A lever on each side of a robot vacuum's nose pushes the bumper out again after a knock and works a microswitch; 120,000 are needed a year. It swings up to 7 degrees on an upright ABS post, 4.2 mm thick at its foot and 4.0 at its top, between a shoulder and a washer 6.3 mm apart. Distances run from the post along the lever's line: the bumper's inner wall lies 3.1 mm from the point at 38.5 mm, its face square to a direction 46 degrees forward of the line; a spring (4.8 mm outside, 4.0 inside, 16.5 long when free, 0.38 N/mm) stands on a seat at 27 mm, 15 mm behind the line; and the switch's arm, which needs 0.8 N, ends at 16 mm, 2.1 mm behind it. The two sides of the nose are mirror images, and the place is dusty and never greased.

The lever must slide on a plastic post and against the bumper without grease, so it is acetal, injection moulded. The mould parts on the middle plane and both halves draft away from it. That makes the piece symmetric: turned over, it serves the other side, and one mould covers both.

It is 6 mm high in its 6.3 mm gap, with a 4.4 mm bore. The tip is round, 6 mm across, because the bumper's wall meets it at a slant and slides over it. A 2.6 mm hole keeps the tip from being a solid lump. The rear face lies 2 mm behind the line, which leaves the spring 13 mm long, pushing with 1.3 N, and the switch 0.1 mm away. A 3.4 mm peg keeps the spring in place.

At 7 degrees the spring gives 2.6 N, and the tip is pushed across the arm with about 2.2 N. The arm, 3 mm thick, then bends with 2.2 × 11.5 / 8.7 = 3 MPa.

The part in CadQuery (millimetres):

```python
"""Bumper lever. Turned over, it serves the other side."""

import math
import cadquery as cq

PLAY = 0.2  # running clearance of moulded bores
RUB_IN = 173.3
LEVER_PIVOT = (38, -141)
LEVER_TIP_ANGLE = 26
LEVER_H = 6
LEVER_POST = 4.2
LEVER_SPRING_AT = 27


def polar(r, azimuth):
    a = math.radians(azimuth)
    return r * math.sin(a), -r * math.cos(a)


LEVER_TIP = polar(RUB_IN - 3.1, LEVER_TIP_ANGLE)
LEVER_L = math.dist(LEVER_PIVOT, LEVER_TIP)

h = LEVER_H / 2
inset = h * math.tan(math.radians(1))  # draft, both ways from the middle


def post(x, d):
    r = d / 2
    return (
        cq.Workplane("XZ", origin=(x, 0, 0))
        .polyline([(0, -h), (r - inset, -h), (r, 0), (r - inset, h), (0, h)])
        .close()
        .revolve(360, (0, 0, 0), (0, 1, 0))
    )


def bore(x, d):
    return cq.Workplane("XY", origin=(x, 0, 0)).circle(d / 2).extrude(4, both=True)


arm = (
    cq.Workplane("YZ")
    .polyline([(-1 + inset, -h), (2 - inset, -h), (2, 0), (2 - inset, h), (-1 + inset, h), (-1, 0)])
    .close()
    .extrude(LEVER_L)
)

# guides the spring
spring_guide = cq.Workplane("XZ", origin=(LEVER_SPRING_AT, 1, 0)).circle(3.4 / 2).extrude(-3)

lever = (
    post(0, 8)
    .union(arm)
    .union(post(LEVER_L, 6))
    .union(spring_guide)
    .cut(bore(0, LEVER_POST + PLAY))
    .cut(bore(LEVER_L, 2.6))
)

result = lever
```
